Couple a small gearmotor to a pump shaft through an elastomer star. The same hub goes on both shafts, facing its twin.
- Shaft ends: 3.98 mm across, with a flat 1.5 from the axis; each enters its hub by 6.5.
- Star: 6 long, with a 6.2 mm core and four arms 2.6 wide, 12.4 across in all. It fills the gap between the two hubs' faces, and each hub drives on two opposite quadrants.
- The hub turns inside a 15 mm bore at the motor's end.
- Torque is 0.7 Nm at most, in both directions, at 120 rpm. Small reverse turns must not be lost in play.
- It must come off its shaft with a hexagon key, from the side.
- Dry surroundings. 2,400 a year.

Two jaws must fit between the star's arms without play, and the body must lock on a 4 mm flatted shaft. Aluminium 6061-T6 is strong enough and light to spin. The hub is turned and reamed, and the jaws are then milled.

The outside is 13, which leaves 1 mm all round in the 15 mm bore. The body is 7 long, so the 6.5 mm shaft end stops short of the star. The jaws stand 5.5 high in a 6 mm gap and stay 0.5 clear of the other hub.

Each jaw's faces lie 1.25 from the centre lines. That leaves 2.5 for a 2.6 arm, and the slight squeeze removes play. At 0.7 Nm each jaw pushes with about 72 N at 4.85 mm radius, or 4 MPa on the star.

An M3 hole at mid-length takes a set screw onto the flat. A 4 mm screw ends 5.5 from the axis, 1 mm under the surface.

CAD program (build123d, mm):

```python
"""Small hub."""

import math
from typing import NamedTuple
from build123d import *

BACK = (0, 1, 0)


class Thread(NamedTuple):
    """A thread about z, from its free end or mouth to where it stops."""
    d: float
    pitch: float
    male: bool = False
    start: float = 0
    end: float = 0

    @property
    def core(self):
        return round((self.d - self.pitch) * 20) / 20

    @property
    def relief(self):
        return self.d - 1.5 * self.pitch

    def outside(self, start, end):
        return self._replace(male=True, start=start, end=end)

    def inside(self, start, end):
        return self._replace(male=False, start=start, end=end)


class Cut(NamedTuple):
    """One step of a hole: a drill, flat (bottomed), ream, tap, sink or lead (a sink down a bore), to a depth under its mouth."""
    kind: str
    at: tuple
    along: tuple
    d: float
    depth: float
    pitch: float = 0


class Coupling(NamedTuple):
    """A jaw coupling: two like hubs and an elastomer star."""
    d: float
    bore: float
    flat: float
    hub_l: float
    star_l: float
    star_d: float
    arm: float
    screw: Thread
    screw_l: float


M3 = Thread(3, 0.5)
DRILL_POINT = 140
SMALL_COUPLING = Coupling(d=13, bore=4, flat=1.5, hub_l=7, star_l=6, star_d=6.4, arm=2.5, screw=M3, screw_l=4)
JAW_GAP = 0.5


def chamfered(corners):
    """The points (radius, z) of a half section whose corners are (diameter, z) or (diameter, z, chamfer)."""
    ring, points = [Vector(c[0] / 2, c[1]) for c in corners], []
    for k, corner in enumerate(corners):
        here, neighbours = ring[k], (ring[k - 1], ring[(k + 1) % len(ring)])
        points += [here + (other - here).normalized() * corner[2] for other in neighbours] if len(corner) > 2 else [here]
    return [(round(p.X, 4), round(p.Y, 4)) for p in points]


def half_section(corners):
    with BuildSketch(Plane.XZ, mode=Mode.PRIVATE) as half:
        Polygon(*chamfered(corners), align=None)
    return half.sketch


def drilled(at, along, d, depth):
    return [Cut("drill", at, along, d, depth)]


def tapped(at, along, thread, depth, core_depth=None):
    return drilled(at, along, thread.core, core_depth or depth + 3 * thread.pitch) + [Cut("tap", at, along, thread.d, depth, thread.pitch)]


def cut_holes(cuts):
    """Takes holes out of the part that is being built."""
    tools = []
    for cut in cuts:
        point = cut.d / 2 / math.tan(math.radians(DRILL_POINT / 2)) if cut.kind == "drill" else 0
        floor = [(0, cut.depth)] if cut.kind in ("sink", "lead") else [(cut.d, cut.depth), (0, cut.depth + point)]
        with BuildPart(mode=Mode.PRIVATE) as tool:
            revolve(half_section([(0, 0), (cut.d, 0), *floor]), Axis.Z)
        tools.append(Plane(cut.at, z_dir=cut.along).location * tool.part)
    for tool in tools:
        add(tool, mode=Mode.SUBTRACT)


def jaw_top(coupling):
    return coupling.hub_l + coupling.star_l - JAW_GAP


def hub_section(coupling):
    top = jaw_top(coupling)
    return [(coupling.d, 0, 0.3), (coupling.d, top, 0.3), (coupling.star_d, top, 0.3), (coupling.star_d, coupling.hub_l),
            (coupling.bore, coupling.hub_l), (coupling.bore, 0, 0.3)]


def hub_holes(coupling):
    return tapped((0, -coupling.d / 2, coupling.hub_l / 2), BACK, coupling.screw, coupling.d / 2 - coupling.flat / 3, coupling.d / 2 + 0.3)


coupling = SMALL_COUPLING

with BuildPart() as piece:
    revolve(half_section(hub_section(coupling)), Axis.Z)
    with BuildSketch(Plane.XY.offset(coupling.hub_l)):
        Circle(coupling.d)
        with PolarLocations(0, 2):
            with Locations((coupling.arm / 2, coupling.arm / 2)):
                Rectangle(coupling.d / 2, coupling.d / 2, align=Align.MIN, mode=Mode.SUBTRACT)
    extrude(amount=coupling.star_l, mode=Mode.SUBTRACT)
    cut_holes(hub_holes(coupling))

result = piece.part
```
